Three air mounts float an optical deck. Each piston carries up to 880 N on a ball that stands 31 mm above its diaphragm, so by itself it would topple. Design one part that keeps all three pistons upright and floats with them.

From the centre, the piston axes lie at 310 mm radius, at 0, 120 and 240 degrees. The piston tops are flat, 46 mm across and level with each other. A seat 60 mm across stands over each, and its M10 spigot, 20 mm long, passes through your part into the piston; at least 12 mm must reach the piston's thread.

The seats have to keep their direction. Each has a 5 mm dowel, 22 mm from its own axis, at 0, 150 and 210 degrees respectively. The place is a dry laboratory. Two a year.

A piston that tilts gains 880 N × 31 mm = 27 N m per radian of toppling moment, so the tie must resist much more than that. A flat plate clamped between pistons and seats does it with no extra fastenings.

Three arms, each 60 mm wide like the seats, meet at the centre. At 6 mm thick in 6061, an arm gives 69 GPa × 1,080 mm⁴ / 310 mm = 240 N m/rad, nearly nine times the need. It also leaves 14 mm of spigot for the piston.

The outline is laser-cut from plate, with 40 mm fillets where the arms meet. The holes that place the seats are drilled: 10.5 mm for the spigots and 5.1 mm for the dowels. Each dowel hole keeps 5.4 mm of metal to the arm's round end.

The model, in CadQuery:

```python
"""Seat spider. Ties the seats together, and floats with them on the three pistons.
The first piston, at 0 degrees in the brief, lies at -84 degrees from x here; z = 0 is the face on the pistons."""

import math
import cadquery as cq

BOND = 0.1  # play of a dowel in its hole


def polar(radius, angle):
    return radius * math.cos(math.radians(angle)), radius * math.sin(math.radians(angle))


def bearing(start, end):
    return math.degrees(math.atan2(end[1] - start[1], end[0] - start[0]))


BASE_TURN = -2
SUPPORT_R, SUPPORT_ANGLES = 310, (-86, 34, 154)  # from the room's x axis; the part's own is turned from it by BASE_TURN
SEAT_D = 60
SPIDER_W, SPIDER_T, SPIDER_FILLET, SPIDER_HOLE = SEAT_D, 6, 40, 10.5
SEAT_DOWEL_X = 22
DOWEL_D = 5

SEAT_XY = [polar(SUPPORT_R, angle - BASE_TURN) for angle in SUPPORT_ANGLES]
SEAT_TURNS = [bearing(SEAT_XY[0] if k else (0, 0), place) for k, place in enumerate(SEAT_XY)]  # the second and third dowels point straight away from the first seat
SEAT_DOWELS = [
    (x + polar(SEAT_DOWEL_X, angle)[0], y + polar(SEAT_DOWEL_X, angle)[1])
    for (x, y), angle in zip(SEAT_XY, SEAT_TURNS)
]

arm = (
    cq.Workplane("XY")
    .center(SUPPORT_R / 2, 0)
    .slot2D(SUPPORT_R + SPIDER_W, SPIDER_W)
    .extrude(SPIDER_T)
    .rotate((0, 0, 0), (0, 0, 1), bearing((0, 0), SEAT_XY[0]))
)

result = (
    arm
    .union(arm.rotate((0, 0, 0), (0, 0, 1), 120))
    .union(arm.rotate((0, 0, 0), (0, 0, 1), 240))
    .edges("|Z")
    .filter(lambda e: math.hypot(e.Center().x, e.Center().y) < SPIDER_W)  # the inner corners between the arms
    .fillet(SPIDER_FILLET)
    .faces(">Z")
    .workplane(origin=(0, 0, 0))
    .pushPoints(SEAT_XY)
    .hole(SPIDER_HOLE)
    .pushPoints(SEAT_DOWELS)
    .hole(DOWEL_D + BOND)
)
```
